Design the front end shield of a 143 kg spindle motor, 3,000 a year. It carries the locating bearing and joins stator to flange. Datum: flange contact face, z rearward, y up, x right seen from behind; mm.

- Flange: bore ⌀192, forward of z 0; M12 screws at (110, 61) and quarter turns, reaching z 22.
- Bearing 6310 (⌀110 × 27) from z -10 to 17, 5 kN radial, pressed rearward by a cover.
- Cover: back face at z -14.3, M6 threads on ⌀160 at 45°. Its screws are driven from behind, past a ⌀139 rotor.
- Stator: face at z 87, bore ⌀216 × 6 deep; M10 bolts at (106, 60) and quarter turns, reaching z 70.
- Coil end ⌀197 begins at z 50.
- Lifting: M10 eye bolt on top, together with two M10 hoist rings on the motor's sides at z 342.
- Cooling air blows forward along the outside, within a 250 square.

The shield has to keep a bearing true to both flange and stator, and shed heat to passing air. I choose cast iron, sand-cast with 1° draft and 2.5 mm of stock, then relieved and turned from both sides. The bearing bore and the 191.99 mm nose are open to the front, so one chucking cuts both.

The bearing sits against a shoulder with a 96 mm bore, in a hub about 11 mm thick. Behind it the room opens to 210 mm, clear of the coil end. The barrel wall is 8 to 12 mm.

Four bosses take the M12 and M10 threads from opposite ends. Three 7 mm fins on each side fill the half without a boss. The cover's screw heads sit in spot faces at 80 mm radius, which leaves 5.5 mm between a 10 mm head and the rotor.

The top pad has a 26 mm seat and a 19 mm deep M10 thread, with an inner boss to hold it. The eye bolt must never lift the motor alone: the weight lies far behind it, so the motor would tip and pull it aslant.

The model, in build123d:

```python
"""Front shield. z = 0 is the face that takes the flange; sizes named _Y count from the flange's mounting face, 26 mm ahead of it."""

import math
from build123d import *

HALF = 125  # half the width of flange and stator
DRAFT = 1
STOCK = 2.5  # machining stock on the iron castings
EDGE, FINE_EDGE = 0.5, 0.3  # chamfers on the cut edges that a hand meets
PITCH = {2.5: 0.45, 3: 0.5, 4: 0.7, 5: 0.8, 6: 1, 8: 1.25, 10: 1.5, 12: 1.75, 16: 2}
NOSE_Y = 12
BEARING_Y = 16
FLANGE_T = 26
STATOR_Y = 113
NOSE_D = 192
NOSE_PLAY = 0.01  # H6/j6 on the front shield: the screws draw it home
FLANGE_BOLT_AT = (110, 61)
FRONT_BEARING = (50, 110, 27, 69.2)
COVER_RELIEF_D = 96
COVER_CIRCLE = 160
BARREL_R, ROOM_R, REGISTER_D, REGISTER, REGISTER_PLAY = 114, 105, 216, 6, 0.02
FINS, FIN_T, FIN_L, PAD_W, PAD_L, BOSS_R = (-42, -59, -76), 7, 38, 48, 54, 15
FRONT_WALL_Y, FRONT_HUB_R, FRONT_HUB_Y, SPOT_FACE = 39, 66, 49, 2
EYE_Y, EYE_SEAT, EYE_SEAT_D, EYE_THREAD = 50, 122.5, 26, (10, 19, 21.5)  # takes an M10 eye bolt to DIN 580
EYE_BOSS_W, EYE_BOSS_R, EYE_SEAT_WALL = 26, 94, 1.6
FLANGE_THREAD = (12, 26, 31)
TIE_AT = (106, 60)
TIE_THREAD = (10, 21, 25)
CORE_Y = STATOR_Y + REGISTER
UP = (Align.CENTER, Align.CENTER, Align.MIN)
DOWN = (Align.CENTER, Align.CENTER, Align.MAX)
CUT = Mode.SUBTRACT


def revolved(*points):
    """A solid of revolution about z, from (radius, z) corners; a third number rounds the corner."""
    section = Face(Wire.make_polygon([(r, 0, z) for r, z, *_ in points]))
    for r, z, radius in (p for p in points if len(p) == 3):
        section = section.fillet_2d(radius, [section.vertices().sort_by_distance((r, 0, z))[0]])
    return Solid.revolve(section, 360, Axis.Z)


def tapped(d, thread, drilled):
    """A blind tapped hole that goes down from z = 0."""
    core = round(d - PITCH[d], 1) / 2
    return revolved((0, 0), (d / 2, 0), (d / 2, -thread), (core, -thread), (core, -drilled), (0, -drilled - 0.6 * core))


def bolt_places(first, z=0):
    return [Rot(0, 0, 90 * k) * Pos(*first, z) for k in range(4)]


def facing(k, z, out=HALF):
    """A place on side k of a piece on the axis, with its z outward; side 1 is the top."""
    return Rot(0, 0, 90 * k) * Pos(out, 0, z) * Rot(0, 90, 0)


def barrel_outline(boss_at):
    """The end shields' barrel with its four bolt bosses."""
    with BuildSketch() as outline:
        Circle(BARREL_R + 1)
        with Locations(*bolt_places(boss_at)):
            Circle(BOSS_R)
        fillet([v for v in outline.vertices() if abs(math.hypot(v.X, v.Y) - BARREL_R - 1) < 0.01 and v.X * v.Y], 4)
    return outline.sketch


def front_shield_casting():
    """As cast. z = 0 is the face that takes the flange."""
    nose, wall, hub, end = NOSE_Y - FLANGE_T, FRONT_WALL_Y - FLANGE_T, FRONT_HUB_Y - FLANGE_T, CORE_Y - FLANGE_T + STOCK
    with BuildPart() as shield:
        parting = Plane.XY.offset(-STOCK)
        with BuildSketch(parting):
            add(barrel_outline(FLANGE_BOLT_AT))
        extrude(amount=end + STOCK, taper=DRAFT)
        for places, width, length in ((FINS, FIN_T, FIN_L), ((0,), PAD_W, PAD_L)):
            with BuildSketch(parting):
                with PolarLocations(0, 4):
                    for across in places:
                        root = math.sqrt(ROOM_R ** 2 - (abs(across) + width / 2) ** 2)
                        with Locations((HALF, across)):
                            RectangleRounded(HALF - root, width, 2.5, align=(Align.MAX, Align.CENTER))
            extrude(amount=length + STOCK, taper=DRAFT)
            fillet(shield.edges(Select.NEW).filter_by_position(Axis.Z, 0, end), 2)
        nose_r = NOSE_D / 2 + STOCK
        add(revolved((0, -STOCK), (nose_r + 5, -STOCK), (nose_r + 0.5, -STOCK - 0.5, 3), (nose_r, nose - STOCK), (0, nose - STOCK)))
        bore = COVER_RELIEF_D / 2 - STOCK
        add(revolved((0, end), (ROOM_R, end), (ROOM_R - 2.5, wall, 6), (FRONT_HUB_R, wall, 4), (FRONT_HUB_R - 0.5, hub, 2),
                     (bore, hub), (bore - 1, -STOCK), (bore, nose - STOCK), (0, nose - STOCK)), mode=CUT)
        with BuildSketch(Plane.XY.offset(wall)):  # under the eye bolt's thread
            with Locations((0, EYE_BOSS_R)):
                RectangleRounded(EYE_BOSS_W, BARREL_R - EYE_BOSS_R - 3, 5, align=(Align.CENTER, Align.MIN))
        extrude(amount=EYE_Y + EYE_BOSS_W / 2 - FRONT_WALL_Y, taper=2 * DRAFT)
        fillet(shield.edges(Select.NEW), 2)
    return shield.part


EYE = facing(1, EYE_Y - FLANGE_T, EYE_SEAT)


def seat_outline(part, z):
    """Where a turned seat runs out into the cast outside."""
    return part.faces().filter_by(Plane.XY).filter_by_position(Axis.Z, z - 0.01, z + 0.01).sort_by(SortBy.AREA)[-1].outer_wire()


nose, seat, face = NOSE_Y - FLANGE_T, BEARING_Y + FRONT_BEARING[2] - FLANGE_T, STATOR_Y - FLANGE_T
nose_r, register_r, housing_r, relief_r = (NOSE_D - NOSE_PLAY) / 2, (REGISTER_D - REGISTER_PLAY) / 2, FRONT_BEARING[1] / 2, COVER_RELIEF_D / 2
with BuildPart() as shield:
    add(front_shield_casting())
    add(revolved((housing_r + 1, nose), (nose_r - 1, nose), (nose_r, nose + 1), (nose_r, 0), (2 * HALF, 0), (2 * HALF, face), (register_r, face),
                 (register_r, face + REGISTER - 1), (register_r - 0.5, face + REGISTER - 0.5), (relief_r, face + REGISTER - 0.5), (relief_r, seat),
                 (housing_r, seat), (housing_r, nose + 1)), mode=Mode.INTERSECT)
    chamfer([edge for z in (0, face) for edge in seat_outline(shield.part, z).edges()], FINE_EDGE)
    with Locations(*[p * Rot(180, 0, 0) for p in bolt_places(FLANGE_BOLT_AT)]):
        add(tapped(*FLANGE_THREAD), mode=CUT)
    with Locations(*bolt_places(TIE_AT, face)):
        add(tapped(*TIE_THREAD), mode=CUT)
    with Locations(EYE):
        Cylinder(EYE_SEAT_D / 2, HALF - EYE_SEAT, align=UP, mode=CUT)
        add(tapped(*EYE_THREAD), mode=CUT)
        for r, z in ((EYE_THREAD[0] / 2, -EDGE), (EYE_SEAT_D / 2, EYE_SEAT_WALL)):  # the mouths of thread and seat are chamfered
            with Locations((0, 0, z)):
                Cone(r, r + 2 * EDGE, 2 * EDGE, align=UP, mode=CUT)
    with Locations((0, 0, FRONT_WALL_Y - FLANGE_T - SPOT_FACE)), PolarLocations(COVER_CIRCLE / 2, 4, 45):  # the cover's screws
        Cylinder(3.3, 2 * FLANGE_T, align=DOWN, mode=CUT)
        Cylinder(6, 2 * SPOT_FACE, align=UP, mode=CUT)

result = shield.part
```
